We need the lowest piece of a toy robot's side wall; a third one stands across its belly. A child presses it together and apart by hand. Take the wheel axle's centre as datum: a 7.15 mm axle turns there under about 6 N, and another 40 mm above. The next wall piece has two 7.5 mm sockets facing down, 40 mm apart, with their mouths 45.1 mm above the axle. From below, two 7.7 mm slit pins come up 40 mm apart, through a plane 5 mm under the axle. Two more enter from the inner side, 20 mm above the axle and 20 mm to each side. In the belly, two 5 mm long pegs enter 10 mm to each side of the datum. All pins have an 8.1 mm collar that needs a seat 0.9 mm deep. Gears run 5.1 mm from the wall's mid-plane. Children also build with it, on a 10 mm grid. 90,000 a year.

Every interface falls on the 10 mm grid, so I make a square ring of five holes a side, 49.8 mm square and 9.8 mm thick. That stays 0.2 mm clear of the gears.

It's injection moulded in ABS, which is tough and gives a little when pegs are pressed in. The mould parts at mid-thickness, so each hole tapers from both faces to a 7.4 mm waist; a 7.15 mm axle still turns freely there. Stepped mouths seat the pin collars. Three-cornered pockets between the holes leave a 2 mm web, since solid corners would sink.

Two pegs on top fit the sockets above. They touch only on two ribs, 0.18 mm tight, and a 5 mm bore lets the peg go oval instead of splitting the socket. The two foot corners have 8.6 mm deep sockets facing down for the pins; a cross hole there would break into them, so those corners have none. The pegs lie in the parting, so the mould halves shape them; slides core their bores and the sockets.

CAD program (build123d, mm):

```python
"""Square frame, drawn lying flat. The origin is the wheel axle's centre at mid-thickness; y points up the wall, z across it."""

from functools import cache
from math import atan2, degrees, hypot, radians, tan
from build123d import *

PITCH = 10
GAP = 0.2  # between neighbours on the grid
THICK = PITCH - GAP
HALF = THICK / 2
WALL = 1.3
HOLE, MOUTH, MOUTH_DEPTH = 7.5, 8.2, 0.9
GRIP = 0.18
PEG_LENGTH, PEG_BORE, COLLAR = 5, 5, 8
PEG_ROOT = 7.45
PEG_TIP = 7.15
PEG_RIB = 1.6
LAND = 1.5  # the length of a rib's crest
SOCKET_DEPTH = 8.6
DRAFT = 0.6
BORE_DRAFT = 0.8
MOUTH_DRAFT = 2
LEAD_IN = 0.4
POCKET_WIDTH, POCKET_TIP, POCKET_FLOOR = 3.3, 1.6, 1  # the three-cornered pockets between holes
FRAME_HOLES = 5
FRAME_SPAN = (FRAME_HOLES - 1) * PITCH


def rect(width, height, radius=0, at=(0, 0)):
    with BuildSketch() as sketch:
        with Locations(at):
            RectangleRounded(width, height, radius) if radius else Rectangle(width, height)
    return sketch.sketch


def disc(diameter, at=(0, 0)):
    with BuildSketch() as sketch:
        with Locations(at):
            Circle(diameter / 2)
    return sketch.sketch


def outline(*points):
    area = sum(a[0] * b[1] - a[1] * b[0] for a, b in zip(points, points[1:] + points[:1]))
    with BuildSketch() as sketch:
        Polygon(*(points if area > 0 else points[::-1]), align=None)
    return sketch.sketch


def prism(sketch, start, end, draft=DRAFT, mode=Mode.ADD, plane=Plane.XY):
    """Extrudes a sketch from height start to end over a plane, narrowing by the draft as it goes."""
    solid = extrude(sketch, amount=abs(end - start), taper=draft, mode=Mode.PRIVATE)
    solid = solid.mirror(Plane.XY) if end < start else solid
    return add(solid.moved(plane.location * Pos(Z=start)), mode=mode)


def turned(*profile, mode=Mode.ADD, plane=Plane.XY):
    """Revolves a profile of (radius, height) about a plane's normal."""
    solid = revolve(Plane.XZ * outline(*profile), Axis.Z, mode=Mode.PRIVATE)
    return add(solid.moved(plane.location), mode=mode)


def slope(length, angle=DRAFT):
    return length * tan(radians(angle))


def hole_radius(depth):
    """A kit hole's radius at a depth below its face."""
    return HOLE / 2 - slope(depth - MOUTH_DEPTH, BORE_DRAFT)


def kit_hole(depth, plane=Plane.XY):
    """A kit hole with its stepped mouth, down from the plane."""
    seat = MOUTH / 2 - slope(MOUTH_DEPTH, MOUTH_DRAFT)
    turned((0, 1), (MOUTH / 2 + slope(1, MOUTH_DRAFT), 1), (seat, -MOUTH_DEPTH), (HOLE / 2, -MOUTH_DEPTH), (hole_radius(depth), -depth), (0, -depth), mode=Mode.SUBTRACT, plane=plane)


@cache
def peg(length=PEG_LENGTH):
    """A kit peg, solid. Its collar bottoms in the other piece's mouth; it touches the hole with two ribs only, along y."""
    seat, shoulder = GAP + MOUTH_DEPTH, PEG_LENGTH - 2 * LEAD_IN
    crest = [(hole_radius(z - GAP) + GRIP / 2, z) for z in (shoulder - LAND, shoulder)]
    tip = [(PEG_TIP / 2, z) for z in sorted({PEG_LENGTH - LEAD_IN, length - LEAD_IN})]
    with BuildPart() as piece:
        turned((0, seat), (HOLE / 2, seat), *crest, (PEG_TIP / 2 - LEAD_IN, PEG_LENGTH), (0, PEG_LENGTH))
        prism(rect(PEG_RIB, COLLAR), 0, PEG_LENGTH, 0, Mode.INTERSECT)
        turned((0, -0.3), (COLLAR / 2, -0.3), (COLLAR / 2, seat), (PEG_ROOT / 2, seat), *tip, (PEG_TIP / 2 - 0.3, length), (0, length))
    return piece.part


def kit_peg(foot, along, hollow=True):
    """A peg that lies in the parting, its ribs up and down. They press a hollow peg oval, and that is its spring."""
    plane = Plane(foot, x_dir=Vector(along).cross(Vector(0, 0, 1)), z_dir=along)
    add(peg().moved(plane.location))
    if hollow:
        prism(disc(PEG_BORE), PEG_LENGTH, GAP, BORE_DRAFT, Mode.SUBTRACT, plane)


def facing(origin, normal):
    return Plane(origin, z_dir=normal)


def holes_and_pockets(holes, half=HALF, plain=()):
    """In the upper half of a frame: kit holes, and pockets on both sides between each two neighbours."""
    with Locations(*holes):
        kit_hole(half + 1, Plane.XY.offset(half))
    pairs = [(a, b) for a in holes for b in holes if a < b and hypot(a[0] - b[0], a[1] - b[1]) < 1.3 * PITCH and a not in plain and b not in plain]
    corner = outline((-POCKET_WIDTH / 2, HALF - WALL), (0, POCKET_TIP), (POCKET_WIDTH / 2, HALF - WALL))
    if pairs:
        with Locations(*[Pos((a[0] + b[0]) / 2, (a[1] + b[1]) / 2) * Rot(Z=degrees(atan2(b[1] - a[1], b[0] - a[0])) + side) for a, b in pairs for side in (0, 180)]):
            prism(corner, half, POCKET_FLOOR, 1, Mode.SUBTRACT)


def frame_holes(across, along):
    xs, top = [(k - (across - 1) / 2) * PITCH for k in range(across)], (along - 1) * PITCH
    return [(x, y) for x in xs for y in range(0, top + 1, PITCH) if x in (xs[0], xs[-1]) or y in (0, top)]


def frame_blank(across, along):
    """The upper half of a frame."""
    width, length = (across - 1) * PITCH, (along - 1) * PITCH
    prism(rect(width + THICK, length + THICK, 0.3, (0, length / 2)), 0, HALF)
    prism(rect(width - THICK - 2 * slope(HALF), length - THICK - 2 * slope(HALF), 0.3, (0, length / 2)), 0, HALF, -DRAFT, Mode.SUBTRACT)


def frame_ends(along):
    """Two pegs on a frame's top, two sockets in its foot."""
    for x in (-FRAME_SPAN / 2, FRAME_SPAN / 2):
        kit_peg((x, (along - 1) * PITCH + HALF, 0), (0, 1, 0))
        kit_hole(SOCKET_DEPTH, facing((x, -HALF, 0), (0, -1, 0)))


along = FRAME_HOLES

with BuildPart() as piece:
    frame_blank(FRAME_HOLES, along)
    holes_and_pockets([(x, y) for x, y in frame_holes(FRAME_HOLES, along) if y or abs(x) < FRAME_SPAN / 2])
    mirror(about=Plane.XY)
    frame_ends(along)

result = piece.part
```
